If a child holds the leg of this walking toy, the last gear must slip before teeth break. The part is that gear, and one half of the clutch.

Distances run inward from the clutch hub's face.
- Hub: six radial ribs on its face, from 6.3 to 7.9 mm radius, 0.5 mm high and 1.6 mm wide at the foot, with 55 degree flanks. A sleeve 5 mm across runs 1.8 mm inward.
- Spring: 10 mm outside, 8 mm long when free, 2 N/mm. It rests on a collar 10.4 mm across at 4.8 mm and must press this part onto the ribs with about 8 N.
- Driving pinion: 10 teeth, module 0.5, 20 degrees, shifted +0.3; 12 mm away, with teeth from 4 mm inward to past the hub's face. The ratio is 3.8.
- The gearbox wall is at 5.8 mm.
- Slip at about 0.13 N m.
- Make 120,000 a year, two for each toy.

A ratio of 3.8 to a 10-tooth pinion gives 38 teeth, shifted by −0.3 to suit the 12 mm distance. I mould gear and clutch face as one acetal piece, since both slide and carry teeth.

The wheel is 4 mm wide and loose on the sleeve, with a 5.2 mm bore. A pocket 10.8 mm across in its back swallows the spring and leaves a 0.9 mm web. The spring is then 3.9 mm long and presses with 2 × (8 − 3.9) = 8.2 N.

Six grooves, 0.6 mm deep, take the ribs. They start at 6.1 mm radius, outside the pocket, so they don't weaken the web. With the hub's flanks of 55 degrees and friction of 0.2, the ribs alone would let go at 8.2 N × 7.1 mm × tan 66.3°, about 0.13 N m. But the wheel's teeth must slide along the pinion too, and its bore along the sleeve, against which the pinion presses it just as hard. For each N mm of torque such ribs push the wheel back with 1 / (7.1 × tan 66.3°) = 0.0618 N, and the friction of teeth and sleeve holds it with 2 × 0.2 / (9.5 × cos 20°) = 0.0448 N. So it would start to slip only at 8.2 / 0.017 = 482 N mm, about 0.48 N m.

When it slips, the wheel backs off by 0.5 mm and keeps 3.5 mm of face on the pinion. The spring, shorter by as much, would raise the torque to 0.54 N m. A tooth would then take 57 N, at its tip 1.05 mm above a root 0.83 mm thick: 6 × 57 × 1.05 / (3.5 × 0.83²) = 149 MPa, and acetal yields at about 65 MPa.

So with 55 degree flanks the clutch would slip at 0.48 N m instead of 0.13, and the teeth yield before that. I therefore give the grooves flanks of 40 degrees, and ask the hub's designer for the same on its ribs, still 0.5 mm high and 1.6 mm wide at the foot. Ribs of 55 degrees are too wide at the tip to seat in these grooves. The ribs then push the wheel back with 1 / (7.1 × tan 51.3°) = 0.1128 N for each N mm. It slips at 8.2 / 0.068 = 121 N mm, rising to 135, which is 0.12 to 0.135 N m, and a tooth bears about 37 MPa.

CAD program (CadQuery, mm):

```python
"""Output wheel."""

from math import acos, cos, degrees, pi, radians, sin, tan
import cadquery as cq

PLAY = 0.1  # under the tips of the hub's ribs
DRAFT = 0.7
MODULE, SHIFT, BACKLASH = 0.5, 0.3, 0.1
WHEEL = 38
WHEEL_X_SPAN = (2.6, 5.7, 6.6)
CLUTCH_RIBS, CLUTCH_R, CLUTCH_HIGH, CLUTCH_FLANK = 6, (6.3, 7.9), 0.5, 40  # the hub's ribs need the same flanks
HUB_SLEEVE = 5
CLUTCH_SPRING_D = 10


def turned(point, angle):
    c, s = cos(radians(angle)), sin(radians(angle))
    return point[0] * c - point[1] * s, point[0] * s + point[1] * c


def wider(span, more):
    return span[0] - more, span[1] + more


def post(d, z0, z1, draft=DRAFT):
    """A round post or hole along Z, d across at z0, that widens toward z1 by the draft."""
    high = abs(z1 - z0)
    return cq.Workplane(obj=cq.Solid.makeCone(
        d / 2, d / 2 + high * tan(radians(draft)), high, cq.Vector(0, 0, z0), cq.Vector(0, 0, z1 - z0)))


def toothed(count, span):
    """An involute gear; wheels are shifted inward."""
    shift, pressure, r = -SHIFT, radians(20), MODULE * count / 2
    base, tip, root = r * cos(pressure), r + MODULE * (1 + shift), r - MODULE * (1.25 - shift)

    def involute(angle):
        return tan(angle) - angle

    def half(at):
        return degrees((pi / 2 + 2 * shift * tan(pressure)) / count - BACKLASH / 4 / r
                       + involute(pressure) - involute(acos(min(base / at, 1))))

    def on(at, side, k):
        return turned((at, 0), k * 360 / count + side * half(at))

    foot = max(base, root)
    middle = (foot + tip) / 2
    outline = cq.Workplane("XY", origin=(0, 0, span[0])).moveTo(*on(root, -1, 0))
    for k in range(count):
        outline = (
            outline.lineTo(*on(foot, -1, k))
            .threePointArc(on(middle, -1, k), on(tip, -1, k))
            .lineTo(*on(tip, 1, k))
            .threePointArc(on(middle, 1, k), on(foot, 1, k))
            .lineTo(*on(root, 1, k))
        )
        if k < count - 1:
            outline = outline.lineTo(*on(root, -1, k + 1))
    return outline.close().extrude(span[1] - span[0])


def clutch_ribs(span, high):
    """Ramped ribs that hang from the wheel's face."""
    face, foot = WHEEL_X_SPAN[2], 0.8
    tip = foot - high / tan(radians(CLUTCH_FLANK))
    rib = (
        cq.Workplane("YZ", origin=(span[0], 0, 0))
        .polyline([(-foot, face), (-tip, face - high), (tip, face - high), (foot, face)])
        .close()
        .extrude(span[1] - span[0])
    )
    return [rib.rotate((0, 0, 0), (0, 0, 1), k * 360 / CLUTCH_RIBS) for k in range(CLUTCH_RIBS)]


def make_output_wheel():
    """It is loose on the hub's sleeve, and hollow for the clutch's spring. The hub's face is at Z = 6.6, and inward is toward -Z."""
    back, web, face = WHEEL_X_SPAN
    sleeve_hole = cq.Workplane("XY", origin=(0, 0, web)).circle((HUB_SLEEVE + 0.2) / 2).extrude(face - web)
    wheel = (
        toothed(WHEEL, (back, face))
        .cut(post(CLUTCH_SPRING_D + 0.8, web, back))
        .cut(sleeve_hole)
    )
    for rib in clutch_ribs(wider(CLUTCH_R, 0.2), CLUTCH_HIGH + PLAY):
        wheel = wheel.cut(rib)
    return wheel


result = make_output_wheel()
```
